Design the upper housing of a bench dispenser. It covers 230 V electrics, carries the controls and folds back for service. Spills and ethanol will hit it. Measure from the mid-plane, the cover's front and the bench.

- It meets a steel base at height 93, 195 mm deep. Steel ears inside, 152.85 mm either side, take M3 screws 22 mm back at height 101.
- Two rear hinges at ±90 have holes 18 mm apart, height 113.
- A sliding hood, 67 mm wide and 148 high, leaves through the front 86.5 mm left, above the pump's arm. Inside, its screws reach 150.4. The arm is 62 mm wide, centred 84.5 left, and lies between heights 104 and 129. A steel wall 3.5 mm behind the front closes the opening round it, towards the electrics.
- On the right: five keys, 15.5 x 10 mm, 18 mm apart, under a film. Their circuit board lies 10.8 mm below the panel on four screws. Two 2.8 mm light pipes pass through the panel 18.5 mm behind the first and last keys.
- Behind them, tilted to the user, a 26 x 16 mm rocker and a 52.5 x 24 mm digit switch snap in.
- Two 10 mm plugs close the front at 94 and 108 right, height 113.5.

500 a year.

Bosses, windows and a stepped panel in one shell justify a mould even at 500 a year. PC-ABS of grade V0 suits a housing over mains parts; its life under ethanol is still to be tested.

- Walls are 2.5 mm, with 1° of draft. The roof at 154 mm clears the hood's screws by 1.1 mm.
- The key panel lies at 131 mm. Behind it a 36° slope climbs 23 mm to the roof, which gives 23 / sin 36° = 39 mm for the 26 mm rocker and the digits. Shallow beds take the films.
- The notch for hood and pump is open at the bottom and leaves 1 mm or more round the hood.
- Four bosses carry the key board. At 6.2 mm outside and 2.3 mm bore their walls are 1.95 mm, thinner than the panel. That is still 87% of the 2.25 mm left under the film's bed, where about 60% is usual, so sink marks must be expected; the film covers them.
- The windows run straight down or widen on the way, and the holes in the upright walls are drilled afterwards. So the mould opens vertically without slides.

CAD program (CadQuery, mm):

```python
"""Cover."""

import math
import cadquery as cq

SHEET = 1.5
HALF = 154.5
BACK = 195
SEAM_Z = 93
EAR_X = HALF - SHEET - 0.15
SIDE_SCREW_Y, SIDE_SCREW_Z = 22, (84, 101)
HINGE_X = (-90, 90)
HINGE_HOLES = (-9, 9)
HINGE_HIGH = 20
WALL, DRAFT, TOP_Z = 2.5, 1, 154
COVER_X = EAR_X + 0.55 + WALL
RECESS_X, PANEL_Z, KNEE_Y, SLOPE = -19, 131, 64, 36
FILM, MEMBRANE, EMBOSS = 0.5, 0.254, 0.5  # the membrane is 0.010 inch polyester
OVERLAY_X, KEY_OVERLAY_Y, DIGIT_OVERLAY_Y = (-5, 151), (4, 60), (3.5, 36)
KEY_L = 15.5
KEY_W = 10
KEY_TOP = PANEL_Z + EMBOSS
KEY_GAP = 0.05
KEYS = [(58.5 + 18 * k, 28.5) for k in range(5)]
LAMPS = [(KEYS[0][0], 47), (KEYS[-1][0], 47)]
BOSSES = [(47, 42), (142, 42), (76.5, 17), (112.5, 17)]
PLUGS, PLUG_Z = (94, 108), 113.5
ROCKER_AT = (66, 18.5)
ROCKER_L = 26
ROCKER_W = 16
DIGITS_AT = (117, 18.5)
DIGITS_L = 52.5
DIGITS_W = 24
HOOD_X = -86.5
HOOD_Z = 142.5
HOOD_W = 67
TACT_H = 11
KEY_BOARD_TOP = KEY_TOP - MEMBRANE - KEY_GAP - TACT_H
DOWN = (0, 0, -1)
FORE = (0, -1, 0)
AFT = (0, 1, 0)
PANEL_PLANE = cq.Plane(origin=(0, 0, PANEL_Z), xDir=(1, 0, 0), normal=(0, 0, 1))
SLOPE_PLANE = cq.Plane(
    origin=(0, KNEE_Y, PANEL_Z),
    xDir=(1, 0, 0),
    normal=(0, -math.sin(math.radians(SLOPE)), math.cos(math.radians(SLOPE))),
)


def at(point, axis):
    return cq.Plane(origin=point, normal=axis)


def holes(body, places, d, depth):
    for place in places:
        body = body.cut(cq.Workplane(place).circle(d / 2).extrude(-depth))
    return body


def sink(wire, depth):
    """A prism that goes straight down from a wire, however the wire leans."""
    return cq.Solid.extrudeLinear(wire, [], cq.Vector(0, 0, -depth))


def cover_form(t):
    """All that lies t or more inside the cover's skin."""
    knee = KNEE_Y + t * math.tan(math.radians(SLOPE / 2))
    floor = PANEL_Z - t
    side = RECESS_X - t
    lean = math.tan(math.radians(3))
    recess = (
        cq.Workplane("YZ", origin=(side - 5, 0, 0))
        .polyline([(0, floor), (knee, floor),
                   (knee + 30 / math.tan(math.radians(SLOPE)), floor + 30),
                   (0, PANEL_Z + 30)])
        .close()
        .extrude(2 * COVER_X)
    )
    # the recess's side wall has a draft of 3 degrees
    drafted = (
        cq.Workplane("XZ")
        .polyline([(side + 10 * lean, floor - 10), (3 * COVER_X, floor - 10),
                   (3 * COVER_X, floor + 40), (side - 40 * lean, floor + 40)])
        .close()
        .extrude(BACK, both=True)
    )
    form = (
        cq.Workplane("XY", origin=(0, BACK / 2, SEAM_Z))
        .rect(2 * (COVER_X - t), BACK - 2 * t)
        .extrude(TOP_Z - SEAM_Z - t, taper=DRAFT)
        .cut(recess.intersect(drafted))
    )
    form = form.edges("not <Z").fillet(1 if t else 2)
    if not t:  # beds for the overlays
        for plane, y, deep in ((PANEL_PLANE, KEY_OVERLAY_Y, MEMBRANE),
                               (SLOPE_PLANE, DIGIT_OVERLAY_Y, FILM / math.cos(math.radians(SLOPE)))):
            bed = (
                cq.Workplane(plane)
                .moveTo(sum(OVERLAY_X) / 2, sum(y) / 2)
                .rect(OVERLAY_X[1] - OVERLAY_X[0] - 2 * 3, y[1] - y[0] - 2 * 3)
                .offset2D(3 + 0.5)
            )
            form = form.cut(sink(bed.val(), deep))
    return form


def cover_moulding():
    cover = cover_form(0).cut(cover_form(WALL))

    # notch for the pump's arm and the hood
    notch_h = HOOD_Z + 6.5 - SEAM_Z
    foot = (HOOD_W + 4) / 2
    head = foot - notch_h * math.tan(math.radians(DRAFT))
    notch = (
        cq.Workplane("XZ", origin=(HOOD_X, 0, SEAM_Z))
        .polyline([(-foot, 0), (foot, 0), (head, notch_h), (-head, notch_h)])
        .close()
        .extrude(-2 * WALL)
    )
    cover = cover.cut(notch)

    keys = (
        cq.Workplane(PANEL_PLANE)
        .pushPoints(KEYS)
        .rect(KEY_L + 0.5, KEY_W + 0.5)
        .extrude(-WALL)
        .edges("|Z")
        .fillet(0.5)
    )
    lamps = cq.Workplane(PANEL_PLANE).pushPoints(LAMPS).circle(1.5).extrude(-WALL)
    cover = cover.cut(keys).cut(lamps)

    for place, w, h in ((ROCKER_AT, ROCKER_W - 2, ROCKER_L - 2),
                        (DIGITS_AT, DIGITS_L - 2, DIGITS_W - 2)):
        window = cq.Workplane(SLOPE_PLANE).workplane(offset=-FILM).moveTo(*place).rect(w, h)
        outline = window.val()
        cover = cover.cut(window.extrude(-WALL)).cut(sink(outline, WALL + 1))

    for x, y in BOSSES:
        boss = cq.Solid.makeCone(2.9, 3.1, PANEL_Z - WALL - KEY_BOARD_TOP,
                                 pnt=cq.Vector(x, y, KEY_BOARD_TOP))
        cover = cover.union(cq.Workplane(obj=boss))
    cover = (
        cover.edges("%CIRCLE")
        .filter(lambda e: abs(e.radius() - 3.1) < 0.01)
        .fillet(0.7)
    )
    return holes(cover, [at((x, y, KEY_BOARD_TOP), DOWN) for x, y in BOSSES], 2.3, 8.5)


def on_cover(x, y, z, normal):
    """A place on one of the cover's leaning walls, whose foot passes through x, y."""
    lean = math.tan(math.radians(DRAFT))
    normal = cq.Vector(*normal)
    return at(cq.Vector(x, y, z) - normal * ((z - SEAM_Z) * lean), normal + cq.Vector(0, 0, lean))


PLUG_PLACES = [on_cover(x, 0, PLUG_Z, FORE) for x in PLUGS]
COVER_SCREWS = [at((s * (COVER_X - 0.1), SIDE_SCREW_Y, SIDE_SCREW_Z[1]), (s, 0, 0)) for s in (-1, 1)]
HINGE_SCREWS = [on_cover(x + dx, BACK, SEAM_Z + HINGE_HIGH, AFT) for x in HINGE_X for dx in HINGE_HOLES]

cover = cover_moulding()
cover = holes(cover, PLUG_PLACES, 10, WALL + 1)
cover = holes(cover, COVER_SCREWS + HINGE_SCREWS, 3.4, WALL + 1)

result = cover
```
